A temporary roof support on a mining rig has two hinges of the same size: one where its column tilts, one where its top bar rocks. This pin is the axle of either.

Datum: the hinge's middle.
- In the middle turns a lug 38.1 wide with a bronze bush, 50.88 bore.
- On each side stands a fixed ear, 19.05 thick, its middle 29.575 from the datum, bored 50.84.
- A cap, 80 across and 12 thick, goes over each end, held by one central M16 × 35 bolt. It should seat on ear and pin alike.
- Worst load: 70 kN across the pin, while it swings a few degrees.
- Wet, gritty air; greased by hand.
- Fitters must be able to drive it out underground.
- 60 a year.

Wear and rust matter more than strength. I take 50.8 mm hardened, chromed shaft, whose surface is bought ready to run in bronze, and only work its ends on the lathe.

The length is 78.2 mm, from outer face to outer face of the ears, so both caps lie flat. The load of 70 kN puts 70,000 / (50.8 × 38.1) = 36 MPa on the bush. Bending between ear and bush comes to about 55 MPa in the pin.

Each end has an M16 thread 28 mm deep; the bolts reach 23 mm into it. With their tap drill the two holes leave 10 mm of solid metal between them, and being in the middle of the section they cost it almost no strength.

A 1 mm chamfer leads the pin through ear and bush without scraping the bronze.

The part in FreeCAD (millimetres):

```python
"""Support pin, drawn along z from one end at z = 0; the hinge's middle lies at z = 39.1."""

import FreeCAD as App
import Part
from FreeCAD import Vector

T19 = 19.05
T38 = 38.1
PITCH = {4: 0.7, 6: 1, 8: 1.25, 10: 1.5, 12: 1.75, 14: 1.5, 16: 2, 20: 2.5, 22: 1.5, 32: 1.5}  # M14 and M22 are ports to ISO 9974
CORE = {4: 3.3, 6: 5, 8: 6.8, 10: 8.5, 12: 10.2, 14: 12.5, 16: 14, 20: 17.5, 22: 20.5, 32: 30.5}  # tap drills
Z = Vector(0, 0, 1)
PIN_D = 50.8
LINK_GAP = 1
PIN_TAP = (16, 28)
SUPPORT_ARM_X = T38 / 2 + LINK_GAP + T19 / 2


def bore(part, at, way, d, depth):
    return part.cut(Part.makeCylinder(d / 2, depth, at, way))


def tapped(part, at, way, d, depth):
    """A blind thread, and the core hole that runs on under it."""
    part = bore(part, at, way, d, depth)
    return bore(part, at, way, CORE[d], depth + 3 * PITCH[d])


def shaft(d, length, thread, depth, lead=1):
    """Chromed shaft, tapped at both ends."""
    part = Part.makeCylinder(d / 2, length)
    if lead:
        part = part.makeChamfer(lead, [e for e in part.Edges if isinstance(e.Curve, Part.Circle)])
    part = tapped(part, Vector(0, 0, 0), Z, thread, depth)
    return tapped(part, Vector(0, 0, length), -Z, thread, depth)


PIN_LENGTHS = {"Support pin": 2 * SUPPORT_ARM_X + T19}

result = shaft(PIN_D, PIN_LENGTHS["Support pin"], *PIN_TAP)
Part.show(result)
```
